One side of the exoskeleton's knee-drive housing, 100 a year. Datum: knee pivot; x forward, z up, in mm. The housing's parts end 16 mm from its middle plane, and your plate closes them on the wearer's right.

- Pivot: needle cup 20 × 26 × 10, its inner end 12.05 from the middle plane. Round its bore a thrust washer, 32 across and 0.5 thick, is glued to your plate; it faces the crank, whose side is 11.5 from that plane. Load up to 4.6 kN.
- Front wall: front face x = 98, stepping out to a brow at x = 101 above z = 216; top z = 246; M4 at (66, 51).
- Bearing block: M4 at (85, 217), (85, 230), (41, 230); 5 mm dowel (41, 218).
- Thigh socket behind, reaching back to x = 24 at the top: M4 (6.5, 45); M3 (29.5, 140), (29.5, 186), (29.5, 230); dowel (20, 77).
- Nose hood: 2.9 mm countersunk tapping screw (68, 35.5).
- Outside: M3 threads for a sensor cover at (19.1, 19.1) and (25.5, 25.5), and for a cable clip at (30, 196).

Trouser legs brush past it.

Only the pivot needs thickness. I mill the plate from 7075-T6 at 4 mm and give it a boss on each face: 39 mm across inside, 33 outside. Together they make a seat 10 mm long, the full length of the needle cup. At 25.97 mm it is a press fit, and 4.6 kN over 26 × 10 mm is 18 MPa.

The outline wraps the pivot at 22 mm radius, runs up the front wall and has a hollowed back edge. All the housing's screws are countersunk, so their heads do not catch on clothing, and the outer front edge has a 3 mm bevel. The two dowels lie 143 mm apart, in the thigh socket and the bearing block, and hold the pivot in line with the screw.

Clear of the screws I sink a pocket 1.5 mm deep in the inner face, 47 × 136 mm. It saves 27 g a plate.

The part in FreeCAD (millimetres):

```python
"""Knee plate B."""

import math
import FreeCAD as App
import Part
from FreeCAD import Vector

BLOCK_Z = 211           # underside of the bearing block
LEDGE_Z = 56.5          # lower end stop
BACK_X = 24
FRONT_X = 98
HALF_IN, HALF_OUT, HALF_CRANK = 16, 20, 11.5
PIVOT_CUP, PIVOT_WASHER, PIVOT_BOSS = (20.02, 26, 10), (20.2, 32, 0.5), (39, 33)     # HK2010 needle cup; the plate's boss, inside and outside
HALF_HUB = HALF_CRANK + PIVOT_WASHER[2] + 0.05
HALF_BOSS = HALF_HUB + PIVOT_CUP[2]
BLOCK_H = 35
PLATE_BREAK, PLATE_BEVEL = 1, 3
PIVOT_SEAT = 25.97
POT_AT = 45
POT_SCREWS = (27, 36)
BLOCK_SCREWS = [(85, 6), (85, 19)]
BLOCK_END_SCREW, BLOCK_DOWEL = (41, 19), (41, 7)
WALL_SCREWS = [(29.5, 140), (29.5, 186), (29.5, 230)]
LUG_SCREW, LUG_DOWEL = (6.5, 45), (20, 77)
MOTOR_CLIP = (30, 196)
HOOD_SCREW = (68, 35.5)


def polar(r, angle):
    """A point r from the origin, turned from +z toward +x."""
    return r * math.sin(math.radians(angle)), r * math.cos(math.radians(angle))


CLEARANCE = {3: 3.4, 4: 4.5}
Y, Z = Vector(0, 1, 0), Vector(0, 0, 1)


def band_face(*discs):
    """The face in x, z that a band encloses, led anticlockwise round discs (x, z, radius); it passes inside those of negative radius."""
    outs = []
    for a, b in zip(discs, discs[1:] + discs[:1]):
        heading = math.atan2(b[1] - a[1], b[0] - a[0]) - math.asin((b[2] - a[2]) / math.dist(a[:2], b[:2]))
        outs.append(Vector(math.sin(heading), 0, -math.cos(heading)))
    edges = []
    for i, a in enumerate(discs):
        b = discs[(i + 1) % len(discs)]
        out, onward = outs[i], outs[(i + 1) % len(discs)]
        start = Vector(a[0], 0, a[1]) + out * a[2]
        centre = Vector(b[0], 0, b[1])
        end = centre + out * b[2]
        edges.append(Part.LineSegment(start, end).toShape())
        if b[2]:
            middle = (out + onward).normalize()
            edges.append(Part.Arc(end, centre + middle * b[2], centre + onward * b[2]).toShape())
    return Part.Face(Part.Wire(edges))


def drilled(points, out, d, depth, lead=0):
    """Cutters for holes that enter against out, with a 45 degree lead-in."""
    cutters = []
    for p in points:
        cutters.append(Part.makeCylinder(d / 2, depth, p, -out))
        if lead:
            cutters.append(Part.makeCone(d / 2 + lead, d / 2, lead, p, -out))
    return cutters


def countersunk(points, out, d, depth):
    head, shank = 2.24 * d, CLEARANCE[d]
    return drilled(points, out, shank, depth, (head - shank) / 2)


def at_y(y, points):
    return [Vector(p[0], y, p[1]) for p in points]


def shifted(points, dx=0, dy=0):
    return [(x + dx, y + dy) for x, y in points]


top = BLOCK_Z + BLOCK_H
ledge_screw = (66, LEDGE_Z - 5.5)
plate_screws = [*shifted([*BLOCK_SCREWS, BLOCK_END_SCREW], 0, BLOCK_Z), ledge_screw, LUG_SCREW]
plate_dowels = shifted([BLOCK_DOWEL], 0, BLOCK_Z) + [LUG_DOWEL]


def make_knee_plate_a():
    shape = band_face((0, 0, 22), (FRONT_X - 8, 53, 8), (FRONT_X, top, 0), (BACK_X, top, 0), (BACK_X - 30, 104, -30))
    part = shape.translated(Y * HALF_IN).extrude(Y * (HALF_OUT - HALF_IN))
    rim = [e for e in part.Edges if e.CenterOfMass.y > HALF_OUT - 0.01]
    part = part.makeChamfer(PLATE_BREAK, rim)

    pocket = Part.makeBox(47, 1.5, 136, Vector(40, HALF_IN, 68))
    pocket = pocket.makeFillet(7, [e for e in pocket.Edges if abs(e.Length - 1.5) < 0.01])
    part = part.cut(pocket)

    inside = Part.makeCylinder(PIVOT_BOSS[0] / 2, HALF_IN - HALF_HUB, Y * HALF_HUB, Y)
    outside = Part.makeCylinder(PIVOT_BOSS[1] / 2, HALF_BOSS - HALF_OUT, Y * HALF_OUT, Y)
    part = part.fuse(inside).fuse(outside).removeSplitter()

    cutters = drilled([Y * HALF_HUB], -Y, PIVOT_SEAT, PIVOT_CUP[2], 0.4)  # seat of an HK2010 needle cup
    cutters += countersunk(at_y(HALF_OUT, plate_screws), Y, 4, 4)
    cutters += countersunk(at_y(HALF_OUT, WALL_SCREWS), Y, 3, 4)
    cutters += drilled(at_y(HALF_IN, plate_dowels), -Y, 5, 4, 0.4)
    cutters += drilled(at_y(HALF_OUT, [polar(r, POT_AT) for r in POT_SCREWS]), Y, 3, 4)

    bevel = Part.makePolygon([
        Vector(FRONT_X, HALF_OUT, 0),
        Vector(FRONT_X - PLATE_BEVEL, HALF_OUT, 0),
        Vector(FRONT_X, HALF_OUT - PLATE_BEVEL, 0),
        Vector(FRONT_X, HALF_OUT, 0),
    ])
    cutters.append(Part.Face(bevel).extrude(Z * top))
    cutters += drilled(at_y(HALF_OUT, [MOTOR_CLIP]), Y, 3, 4)
    cutters += drilled(at_y(HALF_OUT, [HOOD_SCREW]), Y, 3.2, 4, 1.2)
    for cutter in cutters:
        part = part.cut(cutter)
    return part.removeSplitter()


piece = make_knee_plate_a()

result = piece.mirror(Vector(0, 0, 0), Y)
Part.show(result)
```
